For the uniform of a life-size robot cook we need the white collar, 300 a year. It is sewn to the front of a red jacket and hides the joint between jacket and mannequin. The datum is the neck's axis at the top of the shoulders. The jacket's neckband stands round that axis, 93 mm across outside and 25 mm high; above it the mannequin's neck is 94 mm across. A white button strip 22 mm wide runs down the middle of the chest. The jacket is pulled on over the torso before the head is fitted, and it is washed often.

It has to look like a cook's turned-down collar and still lie clear of the neck, so it is made of 1 mm cloth, cut flat and pressed to shape: the collar itself in one piece, and a strip that it stands on. A moulded collar would keep its form better, but couldn't be washed and pulled on with the jacket.

Behind the neck it is a band from 4 to 34 mm above the shoulders, so it covers the neckband's upper edge by 9 mm. It flares outward from top to bottom, and its lower edge is drawn 3 mm above the shoulders' cloth at the sides and about 21 mm above the jacket behind.

In front each half runs down to a point 58 mm from the middle and 26 mm below the shoulders. The halves end 1 mm from the middle, leaving a 2 mm gap over the button strip. The strip goes round the neck with 0.5 mm to spare, so the head can be fitted without catching it, and the collar's inner edge is cut back to the strip's outside, 1 mm further.

By itself the collar would lie below the neckband's upper edge in front, and the joint would show there over a width of about 80 mm. It would also meet the neckband only along about 25 mm of cut edge on each side, with no cloth to sew through, and behind the neck nothing would hold it up. So it has a stand: a strip of the same cloth, all round the outside of the neckband. The strip begins 2 mm above the shoulders, lies against the neckband for 15 mm and is sewn through it there. In front it reaches 28 mm above the shoulders, 3 mm over the neckband's edge and just under the chin. At the sides and behind it reaches the collar's upper edge, which is turned in to meet it. Above the neckband it is 95 mm across inside, to clear the neck.

The collar is sewn to the strip along its upper edge and, in front, along its inner edge, except for the last 17 mm or so of each half toward the middle, which run down in front of the strip and hang free. Beyond the sizes given here, collar and strip are both cut with 10 mm of seam allowance at the upper edge, and the collar with another 10 mm at its inner edge, turned under. Behind, the collar's corners are rounded to 45 mm. With the 22 mm of the front ones its upper edge would stand up to 15 mm off the strip; now it is 7 mm at most, and a small dart in each rear corner takes up the cloth left over, about 7 mm.

The part in CadQuery (millimetres):

```python
"""Collar."""

import cadquery as cq

CLOTH_T = 1
NECK_R = 47
NECK_PLUG_R = 45
NECKBAND_H = 25


def outline(corners, plane="XY"):
    """A closed outline through corners (a, b)."""
    return cq.Workplane(plane).polyline(corners).close()


def turned(profile):
    """The half section (radius, z) of a turned piece, to revolve about Z."""
    return outline(profile, "XZ")


def neck_profile(grown=0):
    """The half section of neckband and neck, with room for the head, to revolve about Z."""
    band, neck = NECK_PLUG_R + 0.5 + CLOTH_T + grown, NECK_R + 0.5 + grown
    return turned([(0, -50), (band, -50), (band, NECKBAND_H - 8), (neck, NECKBAND_H), (neck, 50), (0, 50)])


COLLAR_LEVELS = ((-40, 106, -90, 84), (35, 49, -16, 50))
COLLAR_EDGE = [(1, -5), (58, -26), (74, 4), (74, 34), (44, 34)]
STAND_TOP = COLLAR_EDGE[3][1] - CLOTH_T / 2  # at the sides and behind
STAND_EDGE = [(-100, 2), (100, 2), (100, STAND_TOP), (-20, STAND_TOP), (-40, 28), (-100, 28)]  # y and z; lower in front, under the chin

(z0, half0, front0, back0), (z1, half1, front1, back1) = COLLAR_LEVELS
block = (
    outline([(-half0, z0), (half0, z0), (half1, z1), (-half1, z1)], "XZ")
    .extrude(2 * half0, both=True)
    .intersect(
        outline([(front0, z0), (back0, z0), (back1, z1), (front1, z1)], "YZ").extrude(2 * half0, both=True)
    )
)
# rounder behind, to follow the stand
block = block.edges("not #Z").filter(lambda e: e.Center().y < 0).fillet(22)
block = block.edges("not #Z").filter(lambda e: e.Center().y > 0).fillet(45)

pattern = (
    outline([(-x, z) for x, z in COLLAR_EDGE], "XZ")
    .extrude(100)
    .union(
        cq.Workplane(origin=(-100, 0, COLLAR_EDGE[2][1]))
        .box(100, 100, COLLAR_EDGE[3][1] - COLLAR_EDGE[2][1], centered=False)
    )
    .cut(neck_profile(0.15).revolve())  # the inner edge ends within the stand's cloth, so that the two join
)

# a strip round the neckband, and the collar's upper edge turned in to it
stand = (
    block.translate((0, 0, CLOTH_T))  # raised, so that it ends within the collar's cloth
    .intersect(
        cq.Workplane(origin=(0, 0, STAND_TOP - CLOTH_T)).box(300, 300, 50, centered=(True, True, False))
    )
    .union(neck_profile(CLOTH_T).revolve())
    .cut(neck_profile().revolve())
    .intersect(outline(STAND_EDGE, "YZ").extrude(100, both=True))
)

slopes = block.faces("not |Z").filter(lambda f: f.Center().x < 1).vals()
patches = [patch for face in slopes for patch in face.intersect(pattern.val()).Faces()]
collar = (
    cq.Workplane()
    .newObject([patch.thicken(CLOTH_T) for patch in patches])
    .combine()
    .mirror("YZ", union=True)
    .union(stand)
)

result = collar
```
